The screw of a bench vise is made in two lengths, as the whole exceeds our lathe's 350 mm. This is the rear length, which runs in the nut. Distances run back from its joint with the head.

- The head ends in a C45 stub 29.8 mm across, with a pilot 17.97 mm across and 25 mm long. The joint must be permanent and in line.
- The nut has a Tr28x5 right-hand thread, 50 mm long. It begins 79.5 mm back with the jaws closed and 271.5 mm back at full opening, where at least 20 mm must be engaged.
- Behind the nut's thread is a 34 mm clear hole, closed at 302 mm when the jaws are shut.
- Pull in use is 20 kN, with 43 N m of torque; under abuse 50 kN.
- 2,000 a year, greased.

Full opening asks for at least 291.5 mm and the closed end allows 302. At 296 mm, 24 mm of thread stay engaged and the tip clears the end by 6 mm.

It is turned from C45, which matches the head and is strong enough: 20 kN on the 22.3 mm relief is 51 MPa. The thread covers the rear 225 mm, so it starts 71 mm from the joint, ahead of the nut when closed. A 10 mm relief gives the threading tool its run-out, and the tip is bevelled to the root so that it enters the nut easily.

For the joint I bore the plain end 18 mm, 28 mm deep, so the pilot lines the two up without bottoming. The end is bevelled from 20 mm outward for a weld all round, filled flush. Its ring of 302 mm² sees 66 MPa in use and about 165 MPa at 50 kN. C45 needs preheating before the weld.

The part in CadQuery (millimetres):

```python
"""Lead screw. Its tip lies at z = 0; the plain end is bored for the head's pilot, and bevelled for the weld."""

import math
import cadquery as cq

THREAD_D, PITCH, FLANK = 28, 5, 15
THREAD_ROOT_D = 22.5
THREAD_ROOT_W = 1.8
SCREW_L, SCREW_THREAD_L, SCREW_RELIEF_D, SCREW_RELIEF_L = 296, 225, THREAD_ROOT_D - 0.2, 10
PILOT_D = 18
PILOT_DEPTH = 28
WELD_ROOT_D = 20  # a vee from here outward is filled flush


def thread_grooves(crest_d, root_d, start, turns):
    """One turn of a trapezoidal groove at each lead, right-handed about z."""
    over = math.copysign(0.3, crest_d - root_d)
    crest, root = crest_d / 2 + over, root_d / 2
    mouth = THREAD_ROOT_W / 2 + abs(crest - root) * math.tan(math.radians(FLANK))
    turn = (
        cq.Workplane("XZ")
        .polyline([(root, -THREAD_ROOT_W / 2), (crest, -mouth), (crest, mouth), (root, THREAD_ROOT_W / 2)])
        .close()
        .sweep(cq.Wire.makeHelix(PITCH, PITCH, root), isFrenet=True)
        .val()
    )
    return cq.Workplane().newObject(
        [turn.moved(cq.Location(cq.Vector(0, 0, start + k * PITCH))) for k in range(turns)]
    )


root, crest, weld, plain = SCREW_RELIEF_D / 2, THREAD_D / 2, WELD_ROOT_D / 2, SCREW_THREAD_L + SCREW_RELIEF_L
screw = (
    cq.Workplane("XZ")
    .polyline([(0, 0), (root, 0), (crest, crest - root), (crest, SCREW_THREAD_L), (root, SCREW_THREAD_L), (root, plain), (crest, plain),
               (crest, SCREW_L - crest + weld), (weld, SCREW_L), (0, SCREW_L)])
    .close()
    .revolve(360, (0, 0, 0), (0, 1, 0))
    .cut(thread_grooves(THREAD_D, THREAD_ROOT_D, -PITCH, SCREW_THREAD_L // PITCH + 2))
    .faces(">Z")
    .workplane()
    .hole(PILOT_D, PILOT_DEPTH)
)

result = screw
```
